This carton is sold closed, then becomes the body of a 281 g toy robot. Datum: middle of the lower front edge; x across, y back, z up, in mm.

- Outside: at most 190 x 70 x 240 high.
- Fasteners with 8 mm round spigots, 7 mm across two flats, must not turn in it. Front: (x ±33.5, z 207) and (±18, 70). Each side: (y 15.6, z 66.5) and (31.6, 131). Bottom: (x ±12, y 45.1). The flats face along x, or along y on the sides.
- Two hooks on the front, 8 wide and 6 high, enter around (±18, z 12.4), then slide up 4.1.
- A bracket's peg, 12 wide, z 7 to 10, enters the back by 5.
- The top takes a bent tab of 1 mm card: nose at (41, 27.6), wings swept back 20 degrees each, 8 long beyond the bend.
- A child opens and shuts the top without glue; the bottom must stay shut.
- 100,000 a year.

A body that is also a sales carton has to be cheap, light and easy to open, so it is one blank of 1 mm card, die-cut and folded to 170 x 60 x 218 mm. A 12 mm flap takes the glued seam.

Top and bottom hinge on the front and end in 15 mm tucks at the back. A slit at each end of a tuck's crease leaves an ear, which locks under the shoulder of a dust flap. The lid thus holds without glue and still opens by hand. The bracket's peg has a slot through both the back and the bottom's tuck, so the bottom cannot swing open once the bracket is on.

The fastener holes are 7.2 x 8.2 mm. That is 0.2 mm more than the spigots measure each way, but the four edges beside their flats bite 0.02 mm into the hole's 3 mm corners. The card gives that much, so they push in snugly, and the flats stop them turning. The hook slots are 8.8 x 6.4 mm, enough for the whole hook to enter before it slides up. The antenna's slit is a 1.2 mm wide vee. All openings are cut in the same stroke as the outline.

CAD program (FreeCAD, mm):

```python
"""Box. Tuck-end carton from one blank, its front on y = 0 and its seam glued behind that. Top and bottom hinge on the front;
at the back, the ears of each tuck lock behind the shoulders of two dust flaps."""

import math
import FreeCAD as App
import Part
from FreeCAD import Vector

CARD = 1.0  # board of the box, legs, arms and antenna
PAPER = 0.4  # board of the cover and the eye stickers
CREASE = 1.0  # inner radius of a fold
SLIP = 0.1  # between two layers of board, and in a slip fit
BOX_W, BOX_D, BOX_H = 170, 60, 218
GLUE_FLAP, DUST_FLAP, TUCK = 12, 30, 15
FOLD = CREASE + CARD  # outer radius of a fold
WALL_IN = CARD + SLIP  # where a flap begins that lies inside a panel
WALL_END = WALL_IN + FOLD  # the walls fold over this far from each end of the box
PANEL_W = BOX_W - 2 * FOLD - 2  # top and bottom panel, and their tucks
TUCK_Y = BOX_D - WALL_IN  # a tuck's outer face
TUCK_CORNER = 8
LOCK_X = 74  # a slit runs in from each end of a tuck's crease to here
EAR_Z = WALL_IN + CARD + SLIP  # the edge of the ear that the slit leaves, which catches under a dust flap
FLAP_Y = (FOLD + 1.5, TUCK_Y - FOLD - 0.5)  # a dust flap's edges
FLAP = [(BOX_W / 2 - FOLD, FLAP_Y[0]), (BOX_W / 2 - DUST_FLAP, FLAP_Y[0] + 9), (BOX_W / 2 - DUST_FLAP, FLAP_Y[1] - 9),
        (LOCK_X + 0.5, FLAP_Y[1]), (LOCK_X + 0.5, TUCK_Y), (BOX_W / 2 - FOLD, TUCK_Y)]
KEYHOLE, KEYHOLE_R = (7.2, 8.2), 3  # takes a spigot with two flats
LEAN = 2  # the body leans back on its trailing wheel
AXLE = (-14.5, -29.5)
GUIDE = (16, 66.5)
SHOULDER = (32, 131)
EYE_X, EYE_Z = 33.5, 207
WHEELBASE = 95
ANTENNA_AT = (41, 28)  # its crease, on the lid
ANTENNA_FOLD = 40
ANTENNA_TAB = 8
WHEEL_D = 57
TRAIL_D = 32
BRACKET_BOLT = (12, -35)
PEG_W = 12
PEG_Z = (7, 10)
TRAIL = (AXLE[0] + WHEELBASE,
         AXLE[1] + ((TRAIL_D - WHEEL_D) / 2 + WHEELBASE * math.sin(math.radians(LEAN))) / math.cos(math.radians(LEAN)))
WING_AT = (18, 99.5)
HOOK_AT, HOOK_W, HOOK_T, HOOK_TOE = (18, 45), 8, 2, 4  # the top of a hook's neck; its toe points up behind the card

XY = App.Rotation()
XZ = App.Rotation(Vector(1, 0, 0), 90)  # drawn x, y become x, z
YZ = App.Rotation(Vector(1, 1, 1), 120)  # drawn x, y become y, z


def pair(at):
    return [(-at[0], at[1]), at]


def turned(point, angle, origin):
    a = math.radians(angle)
    return (origin[0] + point[0] * math.cos(a) - point[1] * math.sin(a),
            origin[1] + point[0] * math.sin(a) + point[1] * math.cos(a))


def polygon(points, z):
    corners = [Vector(u, v, z) for u, v in points]
    return Part.Face(Part.makePolygon(corners + corners[:1]))


def folded(plane, path, thickness, radius):
    """The section of a sheet whose middle follows path, with this inner radius at each corner."""
    points = [Vector(u, v, 0) for u, v in path]
    ways = [(b - a).normalize() for a, b in zip(points, points[1:])]
    normals = [Vector(-way.y, way.x, 0) for way in ways]
    bend = radius + thickness / 2
    sides, starts, ends = [], [], []
    for side in (thickness / 2, -thickness / 2):
        lines = []
        start = points[0] + normals[0] * side
        starts.append(start)
        for i, corner in enumerate(points[1:-1]):  # every fold is square
            centre = corner + (ways[i + 1] - ways[i]) * bend
            arc_start = corner - ways[i] * bend + normals[i] * side
            arc_end = corner + ways[i + 1] * bend + normals[i + 1] * side
            arc_mid = centre + (corner - centre).normalize() * (arc_start - centre).Length
            lines += [Part.LineSegment(start, arc_start), Part.Arc(arc_start, arc_mid, arc_end)]
            start = arc_end
        end = points[-1] + normals[-1] * side
        lines.append(Part.LineSegment(start, end))
        ends.append(end)
        sides.append(lines)
    outline = sides[0] + [Part.LineSegment(*ends)] + sides[1][::-1] + [Part.LineSegment(*starts)]
    return Part.Face(Part.Wire([line.toShape() for line in outline])).transformed(plane.toMatrix())


def rounded(plane, at, size, radius, reach):
    """A block with rounded corners that reaches this far to each side of the plane."""
    block = Part.makeBox(size[0], size[1], 2 * reach, Vector(at[0] - size[0] / 2, at[1] - size[1] / 2, -reach))
    corners = [e for e in block.Edges if e.BoundBox.ZLength > reach]
    return block.makeFillet(radius, corners).transformed(plane.toMatrix())


def keyholes(plane, places, reach):
    return [rounded(plane, at, KEYHOLE, KEYHOLE_R, reach) for at in places]


def slots(plane, windows, reach):
    return [rounded(plane, at, size, 0.5, reach) for at, size in windows]


def front_holes():
    return pair((EYE_X, EYE_Z)) + [(x, y + AXLE[1]) for x, y in pair(WING_AT)]


def hook_slots():
    """Each passes a hook of the module, which then slides up behind the card."""
    height = HOOK_T + HOOK_TOE + 4 * SLIP
    return [((x, y + AXLE[1] + SLIP - height / 2), (HOOK_W + 0.8, height)) for x, y in pair(HOOK_AT)]


def peg_slot():
    return (0, sum(PEG_Z) / 2), (PEG_W + 0.8, PEG_Z[1] - PEG_Z[0] + 4 * SLIP)


def bottom_holes():
    return [(x, y + TRAIL[0] - PAPER) for x, y in pair(BRACKET_BOLT)]


def antenna_slit():
    """The vee that takes the antenna's tab."""
    x, y = ANTENNA_AT[0], ANTENNA_AT[1] - PAPER + FOLD
    faces = (FOLD + SLIP, CREASE - SLIP)
    front, back = ((x, y - r / math.cos(math.radians(ANTENNA_FOLD / 2))) for r in faces)
    right, left = ([turned((side * (ANTENNA_TAB + SLIP / 2), -r), side * ANTENNA_FOLD / 2, (x, y)) for r in faces] for side in (1, -1))
    return [front, *right, back, *reversed(left)]


x, mid = BOX_W / 2, CARD / 2
walls = [(FOLD - x, mid), (x - mid, mid), (x - mid, BOX_D - mid), (mid - x, BOX_D - mid),
         (mid - x, WALL_IN + mid), (GLUE_FLAP - x, WALL_IN + mid)]
box = folded(App.Placement(Vector(0, 0, WALL_END), XY), walls, CARD, CREASE).extrude(Vector(0, 0, BOX_H - 2 * WALL_END))

# bottom panel, its tuck and the dust flaps
panel = folded(App.Placement(Vector(-PANEL_W / 2, 0, 0), YZ),
               [(mid, WALL_END), (mid, mid), (TUCK_Y - FOLD, mid)], CARD, CREASE).extrude(Vector(PANEL_W, 0, 0))
tuck_fold = folded(App.Placement(Vector(-LOCK_X, 0, 0), YZ),
                   [(BOX_D / 2, mid), (TUCK_Y - mid, mid), (TUCK_Y - mid, WALL_END)], CARD, CREASE).extrude(Vector(2 * LOCK_X, 0, 0))
tuck = Part.makeBox(PANEL_W, CARD, TUCK - EAR_Z, Vector(-PANEL_W / 2, TUCK_Y - CARD, EAR_Z))
tuck = tuck.makeFillet(TUCK_CORNER, [e for e in tuck.Edges
                                     if e.CenterOfMass.z > TUCK - 0.01 and abs(e.CenterOfMass.x) > PANEL_W / 2 - 0.01])
closure = [panel, tuck_fold, tuck]
for side in (-1, 1):
    crease = [(side * (x - mid), WALL_END + 1), (side * (x - mid), WALL_IN + mid), (side * (x - FOLD - SLIP), WALL_IN + mid)]
    closure.append(folded(App.Placement(Vector(0, FLAP_Y[1], 0), XZ), crease, CARD, CREASE).extrude(Vector(0, FLAP_Y[0] - FLAP_Y[1], 0)))
    closure.append(polygon([(side * u, v) for u, v in FLAP], WALL_IN).extrude(Vector(0, 0, CARD)))

# the top closes like the bottom
lid = [s.mirror(Vector(0, 0, BOX_H / 2), Vector(0, 0, 1)) for s in closure]
box = box.multiFuse(closure + lid).removeSplitter()

front, side_wall, bottom = (App.Placement(Vector(0, 0, 0), turn) for turn in (XZ, YZ, XY))
holes = keyholes(front, front_holes(), CARD)
holes += keyholes(side_wall, [(y - PAPER, z) for y, z in (GUIDE, SHOULDER)], x)
holes += keyholes(bottom, bottom_holes(), CARD)
holes += slots(front, hook_slots(), CARD)
holes += slots(App.Placement(Vector(0, TUCK_Y, 0), XZ), [peg_slot()], FOLD)
holes.append(polygon(antenna_slit(), BOX_H - CARD).extrude(Vector(0, 0, 2 * CARD)))

result = box.cut(holes)
Part.show(result)
```
